The lever is the last driven arm of a finger exerciser. A geared wheel swings it, and it carries the bar that holds the patient's fingers. Use the pivot's centre and the lever's underside as datum.

Below it is the wheel's hub, 38 mm across, with M4 threads at x 13, y ±6.5. A bronze sleeve of 12.02 mm stands up through the pivot. The cover above leaves 7.3 mm of height within 25 mm of the pivot, and nothing may stand proud there.

At x 58 a link sits on the top face. It has a round pilot, 11.95 mm across and 2 mm high, and an M6 thread; its screw comes from below, and therapists slacken it to set the link's angle. At worst one finger pushes with 94 N, acting 111 mm out from the lever along the pivot's direction, and the wheel delivers 3 N m. We make 300 a year, and patients see this part.

The push acts far out to the side, so it tries to twist the lever and to bend it across its thin direction: 94 × 0.111 = 10.4 N m in all. Seven millimetres is as thick as the gap allows with running clearance. At 27 mm wide, that gives 10,400/(27 × 7²/6) = 47 MPa between the holes if all of it bends, and twisting strains the metal about as much, so 6061 is ample and keeps the moving weight down.

It is milled from plate as a plain slot shape, 85 x 27 mm. The pivot bore presses onto the sleeve and centres the lever. Two countersunk M4 screws carry the torque into the wheel and finish flush under the cover.

At the far end a recess 12 mm across and 2.3 mm deep takes the link's pilot. The side load then rests on the pilot, and the M6 screw in its 6.6 mm hole only clamps.

The model, in CadQuery:

```python
"""Lever."""

import cadquery as cq

CLEAR = {3: 3.4, 4: 4.5, 5: 5.5, 6: 6.6, 8: 9}  # ISO 273, medium
SINK = 2.24  # ISO 10642 head, in diameters
LEAD_IN = 0.4
SEAT_D = 12
LEVER_L = 58
LEVER_W = 27
LEVER_T = 7
LEVER_SCREWS, PIVOT_H = [(13, -6.5), (13, 6.5)], 2


result = (
    cq.Workplane("XY")
    .center(LEVER_L / 2, 0)
    .slot2D(LEVER_L + LEVER_W, LEVER_W)
    .extrude(LEVER_T)
    .faces(">Z")
    .workplane(origin=(0, 0, LEVER_T))
    .hole(SEAT_D)
    .pushPoints([(LEVER_L, 0)])
    .cboreHole(CLEAR[6], SEAT_D, PIVOT_H + 0.3)
    .faces(">Z")
    .edges("%CIRCLE")
    .edges(cq.selectors.RadiusNthSelector(0))
    .chamfer(LEAD_IN)
    .faces(">Z")
    .workplane(origin=(0, 0, LEVER_T))
    .pushPoints(LEVER_SCREWS)
    .cskHole(CLEAR[4], SINK * 4, 90)
)
```
